A servo motor sits in a sheet-metal box at the end of a machine's bridge, and this part closes the box. 100 a year.

The box is 137 mm deep and 149 mm high outside, in 2 mm sheet. Taking its lower front corner as datum, the motor's axis is 52 mm back and 74 mm up. The motor is 60 mm square, and its plugs reach 42 mm above the axis. Its rear end stops 2 mm short of this part. A fitter must be able to get at motor and coupling, and draw the motor out endways, without taking the box apart.

The opening gets a loose cover, 131 × 143 mm, centred on the box and held by four M4 screws on a 115 × 127 mm pattern. The cover will come off many times over the machine's life.

The job is to close the box and still leave the largest useful hole. A flat 2 mm DC01 plate, 137 × 149 mm, laser cut and welded to the box edges, does it with no bends. Three corners are rounded to 4 mm to follow the box's folds.

The window is 97 × 109 mm with 10 mm corners. The motor's front side passes its edge with 2 mm to spare, and the plugs clear the top by 13 mm, so the motor comes straight out. The cover laps the edge by 17 mm all round.

The screws stand in that border, 9 mm from the window's edge and 9 mm from the box wall, which leaves room for a nut on the inside. Sheet this thin would soon lose an M4 thread with repeated use, so the holes are 5.4 mm for pressed-in clinch nuts. With only 2 mm behind the plate, the nuts have to sit beside the motor, and in the corners they do.

CAD program (CadQuery, mm):

```python
"""Motor box end.

It is drawn where it stands in the machine: x runs into the box, y to the rear and z up.
The box's lower front corner is at y = 163, z = 933, and the plate's inner face at x = -645.
"""

import cadquery as cq

SIDES = (-1, 1)
SHEET = 2
CLINCH_D = {4: 5.4, 5: 6.4}
BRIDGE_Z = 933
COVER_Y = 163
COVER_Z = 1082
COVER_X0 = -645
MOTOR_BOX_Y = 300
HATCH_AT, HATCH, HATCH_LAP = ((COVER_Y + MOTOR_BOX_Y) / 2, (BRIDGE_Z + COVER_Z) / 2), (131, 143), 17  # the loose cover: its middle, its size and its lap over the window's edge
HATCH_SCREWS = [(HATCH_AT[0] + s * (HATCH[0] / 2 - 8), HATCH_AT[1] + t * (HATCH[1] / 2 - 8)) for s in SIDES for t in SIDES]


def across(x):
    """The section plane at x: its sketches lie in y and z."""
    return cq.Workplane("YZ", origin=(x, 0, 0))


plate = (
    across(COVER_X0 - SHEET)
    .moveTo(*HATCH_AT)
    .rect(MOTOR_BOX_Y - COVER_Y, COVER_Z - BRIDGE_Z)
    .extrude(SHEET)
    .edges("|X and (>Y or >Z)")
    .fillet(4)
)
window = (
    across(COVER_X0 - SHEET)
    .moveTo(*HATCH_AT)
    .rect(*(size - 2 * HATCH_LAP for size in HATCH))
    .extrude(SHEET)
    .edges("|X")
    .fillet(10)
)
screw_holes = across(COVER_X0 - SHEET).pushPoints(HATCH_SCREWS).circle(CLINCH_D[4] / 2).extrude(SHEET)

result = plate.cut(window).cut(screw_holes)
```
